A robot's camera has to pan 40° to each side behind a fixed visor. Your part joins the camera to the pan motor.

Heights are from the floor of the head; the pan axis is the centre.
- Motor shaft: 3 mm with a flat leaving 2.5 mm, standing 6.9 above the floor.
- The floor is open round the shaft, 8.4 mm from front to back. In the opening are the heads of the motor's two screws, 4.5 to each side; they end 0.3 below the floor's level.
- Camera: a 12 × 12 mm body, 9 deep, reaching 5.5 ahead of the axis and 3.5 behind it. Its lens is 16.6 up. It will be glued.
- Two posts on the floor give the end positions: 2.4 mm across, 2.6 high, 9.5 from the axis, 54° to each side of straight ahead.
- Two pillars, about 4 mm across, run from floor to roof 11.8 to each side.
- A fixed post 0.4 above the camera stops it lifting.

The motor searches for its ends at about 0.03 N m. The camera weighs 3 g. We build 5,000 robots a year, one carrier in each.

Loads are tiny: 0.03 N m at 9.5 mm is 3 N on a stop post. Moulded ABS is ample, and it glues well to the camera.

A platform 15 mm wide and 1.6 mm thick sits 10.6 mm up, which puts the lens at 16.6. Its corners stay within 9 mm of the axis and so pass the pillars. Two cheeks 5 mm high and a low ledge at the back place the camera for gluing.

The 7.4 mm hub runs down to the floor's level and uses all 6.9 mm of the shaft. Its D bore is 0.02 mm undersize, a light press that takes out play; the post above the camera keeps the carrier from working up.

A fin 1.8 mm thick hangs from the front of the platform to 0.5 mm above the floor and overlaps the stop posts by about 2 mm. It meets them at roughly 42°, just past the range.

The part in OpenSCAD (millimetres):

```openscad
/* Eye carrier. Z is the pan axis, and the front is toward -y. The floor of the head is at z = 260.8 (HEAD_BOTTOM + WALL). */

$fn = 96;

WALL = 1.6;
DRAFT = 1.0;
FINE_DRAFT = 0.6;  // hub and fin
HEAD_BOTTOM = 259.2;
EYE_Z = 277.4;
EYE_STOP = [9.5, 54, 2.4];  // radius, degrees from the front and diameter of the posts that the eye finds its ends by
EYE_HUB_D = 7.4;
EYE_PRESS = 0.02;
CAMERA = 12;
MICRO_SHAFT = 3;
MICRO_FLAT = 2.5;
MICRO_SHAFT_L = 10;
MICRO_PLATE = 1.5;  // from the motor's face, where its shaft is measured from, up to HEAD_BOTTOM
SIDES = [1, -1];

seat = EYE_Z - CAMERA / 2;
half = CAMERA / 2;
eps = 0.01;

module block(x0, x1, y0, y1, radius) {
    translate([x0 + radius, y0 + radius])
        offset(r = radius)
            square([x1 - x0 - 2 * radius, y1 - y0 - 2 * radius]);
}

// A D section, its flat toward +y.
module flatted(d, over_flat) {
    intersection() {
        circle(d = d);
        translate([-d, -d]) square([2 * d, d / 2 + over_flat]);
    }
}

// A block from start to end, up or down, narrowing by the taper on all four sides.
module drafted_block(x0, x1, y0, y1, start, end, taper = DRAFT) {
    inset = abs(end - start) * tan(taper);
    hull() {
        translate([x0, y0, start - eps])
            cube([x1 - x0, y1 - y0, eps]);
        translate([x0 + inset, y0 + inset, end > start ? end - eps : end])
            cube([x1 - x0 - 2 * inset, y1 - y0 - 2 * inset, eps]);
    }
}

// A round boss, d across at the tip.
module post(d, root, tip) {
    height = root - tip + eps;
    translate([0, 0, tip])
        cylinder(h = height, r1 = d / 2, r2 = d / 2 + height * tan(FINE_DRAFT));
}

// Chamfers the mouth of a bore that runs upward.
module lead_in(d, mouth, size = 0.3) {
    translate([0, 0, mouth - eps])
        cylinder(h = size + 0.1 + eps, r1 = d / 2 + size + eps, r2 = d / 2 - 0.1);
}

module carrier() {
    difference() {
        union() {
            translate([0, 0, seat - WALL])
                linear_extrude(WALL)
                    block(-half - 1.5, half + 1.5, -5.5, 5, 1);
            post(EYE_HUB_D, seat - WALL, HEAD_BOTTOM + WALL);
            drafted_block(-0.9, 0.9, -EYE_STOP[0] - 1, 0,
                          seat, HEAD_BOTTOM + WALL + 0.5, FINE_DRAFT);  // meets the posts in the head
            for (side = SIDES)
                scale_side(side)
                    drafted_block(half + 0.1, half + 1.5, -4.5, 3, seat, seat + 5);
            translate([-3, 3.5, seat - eps])
                cube([6, 1.4, 2 + eps]);
        }
        translate([0, 0, HEAD_BOTTOM])
            linear_extrude(MICRO_SHAFT_L - MICRO_PLATE)
                flatted(MICRO_SHAFT - EYE_PRESS, MICRO_FLAT - EYE_PRESS);
        lead_in(MICRO_SHAFT, HEAD_BOTTOM + WALL);
        translate([0, 0, seat - 2.4])
            cylinder(h = 2.4 + eps, d = 3);
    }
}

// Leaves the +x side as it is and mirrors the other one.
module scale_side(side) {
    mirror([side < 0 ? 1 : 0, 0, 0]) children();
}

carrier();
```
